A rubber cone on a 24 kV plug-in arrester needs a firm, smooth lining, so that the high-voltage rod can slide in on site, with the line switched off and earthed.

Measured from the cone's tip along its axis:
- The rod is a hexagon, 22 mm over flats and 25.4 mm over corners, with end faces at 0 and 155.5 mm. It alone must be clamped between the connector and the lug that bears on its far end.
- The rubber starts at 6 mm, where the cone is 46.7 mm across. It needs at least 5.5 mm of wall over the lining.
- Conductive rubber grips the inner end and holds it at the rod's potential, so it carries no surge current.
- Rubber is injected and cured round it, and must bond.
- The arrester is pushed over the rod blind, from the tip end.

Quantity is 6,000 a year, at low cost.

With no surge current to carry, this can be plain aluminium pipe. Stock of 33.7 × 3.2 mm suits both neighbours. Its 27.3 mm bore clears the hexagon's corners by about 0.95 mm a side, and its outside leaves nearly 6.5 mm of rubber where the cone begins. Using the pipe's own surfaces avoids turning a long bore, so it is only sawn, faced, chamfered and deburred.

I cut it to 155 mm, half a millimetre shorter than the rod. If it were longer than the rod, it would take the clamping force and leave the contact loose.

The bore has a 1.5 mm chamfer at the tip to find the rod during the blind push. The outer edges are broken by 0.8 mm, so that the inner end enters the gripping rubber without cutting it. The outside stays smooth and is primed for bonding.

CAD program (CadQuery, mm):

```python
"""Contact tube. A smooth liner, primed and bonded in the cone; the conductive rubber round its inner end keeps it at the rod's potential.

Z = 0 is the tube's tip end, 0.5 mm inward of the cone's tip, and Z points to the lug.
"""

import cadquery as cq

CONE_L = 90
SHOULDER_L = 10.5
HEAD_FRONT = -60
TUBE_D, TUBE_BORE = 33.7, 27.3  # stock pipe, 33.7 x 3.2
TUBE_LEAD = 1.5  # guides it over the rod
ROD_PROUD = 0.5  # the rod stands out of the tube, and takes the whole clamping force
LUG_T = 10
CHAMFER = 0.8
CONE_ROOT_X = HEAD_FRONT - SHOULDER_L
TIP_X = CONE_ROOT_X - CONE_L
ROD_L = -LUG_T / 2 - TIP_X
TUBE_L = ROD_L - ROD_PROUD

tube = (
    cq.Workplane("XY")
    .circle(TUBE_D / 2)
    .extrude(TUBE_L)
    .edges("%CIRCLE")
    .chamfer(CHAMFER)
    .faces(">Z")
    .workplane()
    .hole(TUBE_BORE)
    .faces("<Z")
    .edges(cq.selectors.RadiusNthSelector(0))
    .chamfer(TUBE_LEAD)
)

result = tube
```
